A terminal box stands on the roof of a servo motor, and leads rise into it through two slots. This seal keeps water jets out of the joint. Datum: middle of the box's underside, x across, y along the motor.

- Box foot about 67.5 x 49.5, corners 4, centred on (0, 16); the roof is flat and larger
- Gap between them: 1.0, set by four metal pads, 9 across, at x ±24 and y 0 and 32
- Lead slots in the roof: 28 x 10 at (0, 9) and 18 x 10 at (11, 23), long side across
- The pads must meet bare metal, as they carry the earth
- Motor surface up to about 100 °C
- 2000 a year

The metal pads fix the gap, so the seal only has to fill it softly. I take closed-cell silicone foam, which stands the heat and doesn't soak up water. At 1.5 thick it is squeezed by a third to reach 1.0.

It is cut flat on a steel-rule die. The outline is 67 x 49, just inside the foot's edge, so no foam hangs out. Holes of 9.4 leave 0.2 round each pad, which keeps foam from being trapped on the earthing faces. The two slots repeat those in the roof.

The narrowest places are 3.0 mm, between a pad's hole and the smaller slot, and 3.8 mm, from a hole to the outside. Both are wide enough to cut and handle without tearing.

The part in build123d (millimetres):

```python
"""Box gasket. x and y count from the brief's datum; z = 0 is the gasket's underside, which lies on the roof."""

from build123d import *

GASKET_T = 1.5
PAD_PLAY = 0.4
FOOT_W, FOOT_L, FOOT_Y = 68, 50, 16
BOX_SCREW_X, BOX_SCREW_PITCH, BOX_PAD_D = 24, 32, 9
SLOT_AT, SLOT_L, SLOT_W = (0, 9), 28, 10  # way of the motor's leads
SIGNAL_SLOT_AT, SIGNAL_SLOT_L = (11, 23), 18  # way of the resolver's and the thermal switch's leads, wide enough for their plugs
LEAD_WAYS = [(SLOT_AT, SLOT_L), (SIGNAL_SLOT_AT, SIGNAL_SLOT_L)]


def four(x, y, middle_y=0):
    return [(x, middle_y + y), (-x, middle_y + y), (-x, middle_y - y), (x, middle_y - y)]


def lead_ways(grow=0, on=Plane.XY):
    """The two slots that lead from the rear housing into the terminal box."""
    with BuildSketch(on) as slots:
        for at, length in LEAD_WAYS:
            with Locations(at):
                SlotOverall(length + grow, SLOT_W + grow)
    return slots.sketch


BOX_SCREWS = four(BOX_SCREW_X, BOX_SCREW_PITCH / 2, FOOT_Y)

with BuildPart() as gasket:
    with BuildSketch():
        with Locations((0, FOOT_Y)):
            RectangleRounded(FOOT_W - 1, FOOT_L - 1, 3.5)
        add(lead_ways(), mode=Mode.SUBTRACT)
        with Locations(*BOX_SCREWS):
            Circle((BOX_PAD_D + PAD_PLAY) / 2, mode=Mode.SUBTRACT)
    extrude(amount=GASKET_T)

result = gasket.part
```
